Please design the outer cover for a pool robot's track wheel. It turns with the wheel, hides the axle and stops the rubber track from walking off outward.

Take the wheel's axis, with z = 0 at the track's outer edge and z outward. The track's inside has a radius of 72.5 mm. The wheel's rim ends at z -0.5. Its hub, 25.7 mm across at the end, and three bosses at radius 23 mm end at z -5; the bosses have 2.3 mm pilots for 2.9 mm tapping screws with 5.5 mm heads. Ribs run outward from the hub and end at z -9. The axle's screw head reaches z 0.5.

A decorative trim goes on the outside. It has a central 4 mm peg and three snap hooks at radius 54 mm, at -8, 112 and 232 degrees, with the bosses at -28, 92 and 212. The hooks are 5.1 mm wide, face 180, 270 and 0 degrees, and catch at z -4.5. The track pushes sideways with up to 6 N. Sun, chlorine, scraping on pool walls. 80,000 a year.

ASA keeps its colour in sun, and a shallow disc is a simple injection moulding.

The radius is 74 mm, so the cover overlaps the track's edge by 1.5 mm wherever it wraps the wheel. Its back stands at z 0.2: close enough to hold the track in, but not rubbing while the track runs true. The face is a dome of 2.5 mm wall. The outer 4 mm are bevelled, so that a pool wall slides off the rim.

Inside, a ring fits over the hub with about 0.3 mm of play all round and guides the cover on. The screws then centre it, as they have only 0.2 mm all round in their 3.3 mm holes. Three bosses reach down to the wheel's. Their 6.4 mm wells sink the screw heads and leave 2 mm of floor under them.

For the trim there is a 4.1 mm hole in the middle and three slots of 2.3 x 5.5 mm. Each slot runs through a small block that ends at z -4.5, where the hook's barb catches.

CAD program (build123d, mm):

```python
"""Wheel cover. Its bevelled rim stands over the wheel's, and keeps the track on.
Here z = 0 is the cover's back, 0.2 mm outside the track's outer edge; HUB_TO and COVER_Z count from the track's inner edge."""

import math
from build123d import *

DRAFT = 1.0
LEAST_DRAFT = 0.6
SMALL_CLEAR = 3.3
HUB_D = 26
HUB_TO = 28.5
COVER_Z, COVER_R, COVER_RISE, COVER_SAG, COVER_BEVEL, COVER_SCREW_R, COVER_SCREW_ANGLE = 33.7, 74, 4.5, 2.4, 4, 23, -28
PEG_D, HOOK_R, HOOK_Z, TRIM_HOOKS = 4, 54, -4.7, ((-8, 180), (112, 270), (232, 0))  # where each hook stands, and the way its barb faces
CUT, KEEP = Mode.SUBTRACT, Mode.INTERSECT
UP, DOWN = (0, 0, 1), (0, 0, -1)


def slope(angle):
    return math.tan(math.radians(angle))


def polar(radius, angle, centre=(0, 0)):
    return centre[0] + radius * math.cos(math.radians(angle)), centre[1] + radius * math.sin(math.radians(angle))


def level(z):
    return Plane.XY.offset(z)


def outline(points, plane=Plane.XY):
    """A closed sketch that faces along its plane. A point's third number rounds that corner."""
    face = Face(Wire.make_polygon([(p[0], p[1], 0) for p in points]))
    for x, y, radius in (p for p in points if len(p) == 3):
        face = face.fillet_2d(radius, [face.vertices().sort_by_distance((x, y, 0))[0]])
    return plane * (face if face.normal_at().Z > 0 else -face)


def oblong(width, length, radius=0, plane=Plane.XY, at=(0, 0)):
    corners = [(at[0] + a * width / 2, at[1] + b * length / 2) for a, b in ((-1, -1), (1, -1), (1, 1), (-1, 1))]
    return outline([(*corner, radius) for corner in corners] if radius else corners, plane)


def section(*points):
    """Half a section in (radius, z), to revolve about Z."""
    return outline(points, Plane.XZ)


def drafted(face, length, draft=DRAFT):
    """A sketch drawn out along its normal (against it, for a negative length), narrowing by the draft."""
    normal = face.normal_at() * math.copysign(1, length)
    plane = Plane(face.center(), z_dir=normal)
    flat = plane.to_local_coords(face if length > 0 else -face)
    flat = Face(flat.outer_wire())
    flat = flat if flat.normal_at().Z > 0 else -flat
    return plane * Solid.extrude_taper(flat, (0, 0, abs(length)), draft)


def peg(at, way, length, diameter, draft=0.0):
    """A boss or a core pin: it narrows along its way by the draft."""
    plane, tip = Plane(at, z_dir=way), diameter / 2 - length * slope(draft)
    return Solid.make_cone(diameter / 2, tip, length, plane) if draft else Solid.make_cylinder(diameter / 2, length, plane)


def around(shape, count, start=0):
    return [shape.rotate(Axis.Z, start + 360 * k / count) for k in range(count)]


def dome(lift=0.0):
    """All that lies under the wheel cover's face, lifted by so much."""
    reach, sag = 80, COVER_SAG
    crown = Edge.make_three_point_arc((0, COVER_RISE + lift), (reach / 2, COVER_RISE + lift - sag / 4), (reach, COVER_RISE + lift - sag))
    face = Face(Wire([crown, *Wire.make_polygon([crown @ 1, (reach, -40), (0, -40), crown @ 0], close=False).edges()]))
    return Solid.revolve(Plane.XZ * face, 360, Axis.Z)


def hook_places():
    return [Pos(*polar(HOOK_R, angle)) * Rot(0, 0, facing) for angle, facing in TRIM_HOOKS]


foot = HUB_TO - COVER_Z
with BuildPart() as cover:
    revolve(section((0, 0), (COVER_R, 0), (COVER_R, 1), (COVER_R - 3 * COVER_BEVEL, 5.8), (0, 5.8)), Axis.Z)
    add(dome(), mode=KEEP)
    add(dome(-2.5), mode=CUT)
    revolve(section((HUB_D / 2 + 0.2, foot - 3), (HUB_D / 2 + 1.8, foot - 3), (HUB_D / 2 + 2, 3), (HUB_D / 2 + 0.05, 3)), Axis.Z)
    add(around(peg((COVER_SCREW_R, 0, 3), DOWN, 3 - foot, 9.8, DRAFT), 3, COVER_SCREW_ANGLE))
    add([place * drafted(oblong(5.6, 8.8, 1.5, level(1.5), (-1, 0)), HOOK_Z - 1.5) for place in hook_places()])
    add(around(peg((COVER_SCREW_R, 0, 6), DOWN, 4 - foot, 6.4, DRAFT), 3, COVER_SCREW_ANGLE), mode=CUT)
    add(around(peg((COVER_SCREW_R, 0, foot), UP, 3, SMALL_CLEAR), 3, COVER_SCREW_ANGLE), mode=CUT)
    add([peg((0, 0, 0), UP, 6, PEG_D + 0.1), *(place * drafted(oblong(2.3, 5.5, 0, level(4), (-1.05, 0)), HOOK_Z - 4.5, LEAST_DRAFT) for place in hook_places())], mode=CUT)

result = cover.part
```
